- Makes the end of an 8 mm glass-fibre rod removable from an anodised aluminium tube. Rod and tube form the backbone of an underwater machine.
- The tube's mouth is bored 10.2 mm, 33 mm deep; outside it measures 14 mm.
- A 3 mm spring pin crosses tube, this part and rod, 18.5 mm inside the mouth.
- The rod is bonded in for good. The joint with the tube must slide apart by hand after a year in fresh water.
- Loads: 150 N pull, and 8 N m of bending when the rod flexes.
- Thirty a year.

Between a 10.2 mm bore and an 8 mm rod there is room for about a millimetre of wall, which calls for a strong metal that doesn't rust. I turn the sleeve from 12 mm 316 bar.

The bore is 8.2 mm, for 0.1 mm of epoxy all round. The outside is 10.12 mm, a greased slip fit with 0.08 mm of play. That leaves a 0.96 mm wall, on which the pin bears with 26 MPa at 150 N.

The sleeve reaches 32 mm into the tube. The length spreads the 8 N m, and keeps the bond at 0.2 MPa under the pull.

A rim 12 mm across and 1 mm thick stops against the tube's end. It sets the depth, and the pin hole is drilled in a jig that bears on it. The outside is turned while the bar is still solid, since the thin wall would give under the tool.

The part in OpenSCAD (millimetres):

```openscad
// Ferrule. Its rim stands on z = 0, the tube's end.

$fn = 96;

LEAD_IN = 0.4;
ARM_GAP = 22;
BODY_T = 40;
COVER_T = 7;
BODY_AT = ARM_GAP / 2;
COVER_AT = BODY_AT + BODY_T;
BACK_AT = COVER_AT + COVER_T;
SPINE_D = 14;
SPINE_L = 160;
SPINE_PIN_AT = BACK_AT + 3.5;
ROD_SEAT = 8.2;
ROD_GRIP = 32;
FERRULE_SEAT = 10.2;
FERRULE_PLAY = 0.08;
FERRULE_RIM_D = 12;
FERRULE_RIM_T = 1;
FERRULE_D = FERRULE_SEAT - FERRULE_PLAY;
FERRULE_PIN_AT = SPINE_PIN_AT - SPINE_L / 2;
HUB_PIN_D = 3;

module ferrule() {
    difference() {
        rotate_extrude()
            polygon([
                [ROD_SEAT / 2, -ROD_GRIP],
                [FERRULE_D / 2 - LEAD_IN, -ROD_GRIP],
                [FERRULE_D / 2, -ROD_GRIP + LEAD_IN],
                [FERRULE_D / 2, 0],
                [FERRULE_RIM_D / 2, 0],
                [FERRULE_RIM_D / 2, FERRULE_RIM_T],
                [ROD_SEAT / 2, FERRULE_RIM_T]
            ]);
        translate([0, 0, FERRULE_PIN_AT])
            rotate([0, 90, 0])
                cylinder(d = HUB_PIN_D, h = SPINE_D, center = true);
    }
}

ferrule();
```
